Four equal conductors in parallel form the melting part of a 250 A, 1000 V DC fuse link. They lie in quartz sand between two copper feet.

- The feet's facing surfaces are 49 mm apart. Each end is spot welded flat to one of them.
- Room on the foot, from the conductor's centre line: 5.9 mm to either side, and 6 mm outward for the weld. Inward, a screw tip lies 3 mm away.
- Current: 62.5 A each for years, with daily warming by about 110 °C between fixed ends.
- On a short circuit it must open in several places at once. An arc at a narrow place in sand needs about 150 to 200 V, and the sum must exceed 1000 V.
- On a slow overload it must part at mid-length, where a 0.2 g tin bead is melted on.
- 400,000 a year.

Seven rows of necks give at least 7 × 150 = 1050 V; six could stop at 900 V. An odd number also puts a row at mid-length, under the tin, which dissolves the silver there once it melts.

The strip is fine silver foil, 10 mm wide and 0.11 mm thick. Each row, at 6 mm pitch, is cut by 1.5 mm holes 2 mm apart, with half holes at the edges. That leaves five necks of 0.5 mm, together 0.275 mm². Melting tests must prove this section.

Between the rows the foil is folded to 15° either side of straight. Warming lengthens it by 49 × 19×10⁻⁶ × 110 = 0.1 mm, which the folds take up in place of the necks.

A 4.5 mm tab at each end turns outward, away from the screw. A progressive die pierces neighbouring holes at different stations, because only 0.5 mm of foil stands between them.

The part in CadQuery (millimetres):

```python
"""Element strip. Silver foil with a welding tab at each end. Folds between the rows of necks take up its expansion."""

from math import radians, tan
import cadquery as cq

FOOT_T = 6
BODY_L = 61
STRIP_W, STRIP_T = 10, 0.11
TAB_L, FOLD_R, FOLD_ANGLE = 4.5, 0.3, 15
ROWS, ROW_PITCH, NECKS, NECK_W = 7, 6, 5, 0.5
STRIP_L = BODY_L - 2 * FOOT_T
NECK_PITCH = STRIP_W / NECKS
NECK_HOLE = NECK_PITCH - NECK_W
FOLD_X, TAB_Z = ROW_PITCH / 2 * tan(radians(FOLD_ANGLE)), (STRIP_L - STRIP_T) / 2
STRIP_PATH = [(TAB_L + FOLD_X, 0, -TAB_Z), (FOLD_X, 0, -TAB_Z),
              *[((-1) ** i * FOLD_X, 0, (i - ROWS / 2) * ROW_PITCH) for i in range(ROWS + 1)],
              (-FOLD_X, 0, TAB_Z), (TAB_L - FOLD_X, 0, TAB_Z)]

path = cq.Workplane(obj=cq.Wire.makePolygon([cq.Vector(*p) for p in STRIP_PATH]).fillet(FOLD_R + STRIP_T / 2))
strip = (
    cq.Workplane("YZ", origin=STRIP_PATH[0])
    .rect(STRIP_W, STRIP_T)
    .sweep(path, transition="transformed")
)

neck_holes = (
    cq.Workplane("YZ")
    .rarray(NECK_PITCH, 1, NECKS + 1, 1)
    .circle(NECK_HOLE / 2)
    .extrude(STRIP_T, both=True)
)
for row in range(-(ROWS // 2), ROWS // 2 + 1):
    strip = strip.cut(
        neck_holes
        .rotate((0, 0, 0), (0, 1, 0), (-1) ** row * FOLD_ANGLE)
        .translate((0, 0, row * ROW_PITCH))
    )

result = strip
```
